Small gear for the motor that rolls a robot's forearm. It turns a larger gear in a closed, greased room. Datum: the motor's flange, Z along the shaft.

- Motor shaft: 14 mm, shoulder at Z 4, end at Z 30, 5 mm key, M5 thread in the end. The end washer is 22 mm across and 1.5 mm thick, under a screw head 2.75 mm high.
- Mating gear: 78 teeth, module 1.25, 20°, 12 mm wide from Z 17 to 29, centre distance 72.5 mm.
- Lip seal for a 28 mm shaft at Z 7 to 14, fitted to the motor before this gear is slid on.
- Gear room: Z 14 to 38.
- Peak torque 3.7 N m in both directions, up to 4700 rpm.
- 600 a year.

With 72.5 mm between centres, the pinion needs 38 teeth. They run from Z 16 to 30.5, so they cover the mating gear by at least 1 mm on each side and stay 2 mm off the room's wall.

The load is light: 3.7 / 0.02375 = 156 N at the teeth, or about 300 MPa of contact pressure. Toughened 42CrMo4 carries that. Speed and grease lubrication make wear the concern, so the hobbed teeth are induction hardened.

A 28 mm collar from Z 4 to 16 carries the seal and rests on the shaft's shoulder. Since the seal is in place first, the collar slides into it, and the 50 mm toothed part can be larger than the seal. A plain 0.5 mm broken edge would still be 27 mm across, and could catch the seal's lip and fold it. So the collar has a smooth lead-in that widens from 25.5 mm at Z 4 to 28 mm at Z 7, where the seal begins. The collar is well below the 44.4 mm root, so the hob runs out freely. Even over the keyway's corners it keeps 4.4 mm of wall, and 3.1 mm at the thin end of the lead-in. The seal's lip runs on the collar at up to 6.9 m/s and would wear a groove into toughened steel, so the collar is induction hardened too, to at least 55 HRC. After that, bore and collar are ground to run true to each other. The end stands 0.5 mm past the shaft, so the washer clamps the gear.

The model, in CadQuery:

```python
"""J4 pinion."""

import math
import cadquery as cq

KEYS = {14: (5, 9.3)}  # DIN 6885 by shaft: width, axis to the hub groove's floor
BACKLASH = 0.08
LEAD = 0.5  # breaks the edges
J4_PINION_TEETH = (1.25, 38, 16, 30.5)  # module, count, start, end
J4_PINION = ((4, 28, 16, 50, 30.5), (4, 14, 30.5))  # z from the motor's flange
SEAL_LEAD = (25.5, 3)  # the collar's lead-in for the seal's lip: diameter at its end, length


def polar(radius, angle):
    return radius * math.cos(math.radians(angle)), radius * math.sin(math.radians(angle))


def turn(points):
    """Revolves an outline of points (radius, z) round Z."""
    return cq.Workplane("XZ").polyline(points).close().revolve(360, (0, 0), (0, 1))


def toothed(module, count, start, end):
    """A spur gear, 20 degrees, with a tooth on +X."""
    pitch = module * count / 2
    base, tip, root = pitch * math.cos(math.radians(20)), pitch + module, pitch - 1.25 * module

    def involute(r):
        a = math.acos(min(base / r, 1))
        return math.tan(a) - a

    def half(r):
        return math.degrees((math.pi * module / 2 - BACKLASH) / (2 * pitch) + involute(pitch) - involute(r))

    outline = cq.Workplane("XY", origin=(0, 0, start)).moveTo(*polar(root, half(root) - 360 / count))
    for k in range(count):
        a = 360 * k / count
        outline = (
            outline.lineTo(*polar(root, a - half(root)))
            .lineTo(*polar(base, a - half(base)))
            .threePointArc(polar(pitch, a - half(pitch)), polar(tip, a - half(tip)))
            .lineTo(*polar(tip, a + half(tip)))
            .threePointArc(polar(pitch, a + half(pitch)), polar(base, a + half(base)))
            .lineTo(*polar(root, a + half(root)))
        )
    return outline.close().extrude(end - start)


bottom, collar_diameter, shoulder, tip_diameter, top = J4_PINION[0]
shaft = J4_PINION[1][1]
collar_radius, tip_radius, bore_radius = collar_diameter / 2, tip_diameter / 2, shaft / 2

# The tooth ends are bevelled by cones that run on past the tips
bevels = turn([
    (0, shoulder),
    (tip_radius - LEAD, shoulder),
    (tip_radius + 1, shoulder + LEAD + 1),
    (tip_radius + 1, top - LEAD - 1),
    (tip_radius - LEAD, top),
    (0, top),
])

# The collar's lower end is tapered, so that a seal's lip rides up it
seal_start, seal_length = SEAL_LEAD
collar = turn([
    (0, bottom),
    (seal_start / 2, bottom),
    (collar_radius, bottom + seal_length),
    (collar_radius, shoulder),
    (0, shoulder),
])

bore = turn([
    (0, bottom),
    (bore_radius + LEAD, bottom),
    (bore_radius, bottom + LEAD),
    (bore_radius, top - LEAD),
    (bore_radius + LEAD, top),
    (0, top),
])

width, floor = KEYS[shaft]
keyway = cq.Workplane("XY", origin=(0, 0, bottom)).box(floor, width, top - bottom, centered=(False, True, False))

result = toothed(*J4_PINION_TEETH).intersect(bevels).union(collar).cut(bore).cut(keyway)
```
